A lengthwise deck rail for a field rover, one on the right and one on the left, four a year. Positions run forward from the rail's middle, in mm.

- Ends: butt against two cross members whose inner faces are 1,210 apart; an M8 screw comes through each on the rail's centre line.
- Inboard side: crossbars of 45 x 45 slotted profile butt on at −560, −310, −64.5, 64.5, 310 and 398, each with an M8 thread in its end.
- At ±310 one long M8 screw comes from a second rail further out and must pass through into the crossbar. Between the two rails it runs through a piece of 45 x 45 slotted profile, which butts on the outboard side.
- Outboard side: 30 mm round ties, threaded M8, butt on at ±199.
- Underneath, at 0: a bearing block held by M8 screws at ±41 and located by 6 mm dowels at ±21.
- Load: 3.1 kN up or 2.8 kN down at the block.
- Instruments get clamped on anywhere. Outdoor use.

Clamping anywhere and butting onto 45 mm profile both point to the same slotted profile, 6063-T6, sawn to 1,210 mm.

Held only at ±310, the rail bends under 3.1 kN × 620/4 = 480 N m. With about 4.7 cm³ that is 102 MPa, which 6063-T6 bears, and the nearer crossbars lower it.

Screw heads would crush the slot's lips, so at the plain crossbars and the ties a 14 mm counterbore goes 14.5 mm deep and the head seats on the core. The crossbar screws enter from outboard and the tie screws from inboard. At ±310 there are plain 9 mm holes for the long screws.

The ends are tapped M12 x 1.5 for steel inserts with an M8 thread, since the 10 mm core is too wide for M8 itself.

The dowel holes, 6.05 mm for a slip fit, run right through from top to bottom. So one rail can be turned over and used on either side.

CAD program (CadQuery, mm):

```python
"""Inner rail. x points outward and z forward; z = 0 is the rear end, so the rail's middle lies at RAIL_L / 2."""

from math import cos, radians, sin
import cadquery as cq

CLEAR = {3: 3.4, 4: 4.5, 5: 5.5, 6: 6.6, 8: 9}
COUNTERBORE = {4: (8, 4.5), 5: (9.5, 5.5), 6: (11, 6.5), 8: (14, 8.5)}
DOWEL_D = 6
DOWEL_PLAY = 0.05
PROFILE, PROFILE_R, PROFILE_WALL, CORE_D = 45, 3, 1.5, 10
HALF = PROFILE / 2
SLOT_W, SLOT_LIP, SLOT_ROOM, SLOT_SIDE, SLOT_FLOOR, SLOT_DEPTH = 10, 6, 20, 11, 13, 14.5
CORE_INSERT = (12, 1.5, 15)
ROCKER_Z = 747
ROCKER_RANGE = 12
DECK_L = 1300
DECK_TOP = 820
DECK_Z = DECK_TOP - HALF
RAIL_L = DECK_L - 2 * PROFILE
SLOPE, APEX_Z = 45, 900
C = cos(radians(SLOPE))
PILLOW_DOWEL_Y = 21
ROCKER_BUFFER_D = 40
LEAN = radians(SLOPE - ROCKER_RANGE)
TIE_Y = ((APEX_Z - ROCKER_Z) * C + HALF + ROCKER_BUFFER_D / 2 - (DECK_Z - ROCKER_Z) * cos(LEAN)) / sin(LEAN)
DIFF_Y = 398
BOX_Y = -435
HANGER_Y = 125
TRAY_L = 174
BATTERY_BEARER_Y = TRAY_L / 2 - HALF
BRIDGE_Y = -BOX_Y - HANGER_Y  # here a long screw ties the crossbar to the second rail further out
BEARER_YS = (BOX_Y - HANGER_Y, -BRIDGE_Y, -BATTERY_BEARER_Y, BATTERY_BEARER_Y, BRIDGE_Y, DIFF_Y)
PLAIN_BEARER_YS = [y for y in BEARER_YS if abs(y) != BRIDGE_Y]
X, Y, Z = cq.Vector(1, 0, 0), cq.Vector(0, 1, 0), cq.Vector(0, 0, 1)


def facing(origin, way, x_dir):
    """A place at origin whose z points along way."""
    return cq.Workplane(cq.Plane(origin, x_dir, way))


def slotted_profile(length):
    slot = [(SLOT_W / 2, 0), (SLOT_W / 2, SLOT_LIP), (SLOT_ROOM / 2, SLOT_LIP), (SLOT_ROOM / 2, SLOT_SIDE), (SLOT_FLOOR / 2, SLOT_DEPTH)]
    points = [(HALF - depth, y) for y, depth in slot] + [(HALF - depth, -y) for y, depth in slot[::-1]]
    groove = cq.Workplane("XY").polyline(points).close().extrude(length)
    body = cq.Workplane("XY").rect(PROFILE, PROFILE).extrude(length).edges("|Z").fillet(PROFILE_R)
    for angle in (0, 90, 180, 270):
        body = body.cut(groove.rotate((0, 0, 0), (0, 0, 1), angle))
    return body.cut(cq.Workplane("XY").circle(CORE_D / 2).extrude(length))


def light_profile(length):
    lip, room, under, skin = SLOT_W / 2 + PROFILE_WALL, SLOT_ROOM / 2 + PROFILE_WALL, HALF - SLOT_LIP + PROFILE_WALL, HALF - PROFILE_WALL
    hollow = (
        cq.Workplane("XY")
        .polyline([(room, room), (under, room), (under, lip), (skin, lip), (skin, skin), (lip, skin), (lip, under), (room, under)])
        .close()
        .extrude(length)
        .edges("|Z")
        .edges(">(1,1,0)")
        .fillet(PROFILE_R - PROFILE_WALL)
    )
    body = slotted_profile(length)
    for angle in (0, 90, 180, 270):
        body = body.cut(hollow.rotate((0, 0, 0), (0, 0, 1), angle))
    return body


def bolt_holes(body, way, *heights, d=CLEAR[8]):
    return body.copyWorkplane(facing(way * HALF, way, Z)).pushPoints([(z, 0) for z in heights]).hole(d)


def seated_holes(body, way, *heights):
    """For cap screws whose heads pass the slot's lips and seat on the core."""
    return (
        body.copyWorkplane(facing(way * HALF, way, Z))
        .pushPoints([(z, 0) for z in heights])
        .cboreHole(CLEAR[8], COUNTERBORE[8][0], SLOT_DEPTH)
    )


def tapped_ends(body, length):
    """For the core inserts."""
    d, pitch, insert_l = CORE_INSERT
    for end in (facing((0, 0, 0), -Z, X), facing((0, 0, length), Z, X)):
        body = body.copyWorkplane(end).cboreHole(d - pitch, d, insert_l + 2 * pitch, depth=insert_l + 5 * pitch)
    return body


def pillow_dowel_holes(body):
    """Through the core, so that one rail serves on either side."""
    return bolt_holes(body, Y, RAIL_L / 2 - PILLOW_DOWEL_Y, RAIL_L / 2 + PILLOW_DOWEL_Y, d=DOWEL_D + DOWEL_PLAY)


piece = light_profile(RAIL_L)
piece = tapped_ends(piece, RAIL_L)
piece = seated_holes(piece, -X, RAIL_L / 2 - TIE_Y, RAIL_L / 2 + TIE_Y)
piece = seated_holes(piece, X, *[RAIL_L / 2 + y for y in PLAIN_BEARER_YS])
piece = bolt_holes(piece, X, RAIL_L / 2 - BRIDGE_Y, RAIL_L / 2 + BRIDGE_Y)
piece = pillow_dowel_holes(piece)

result = piece
```
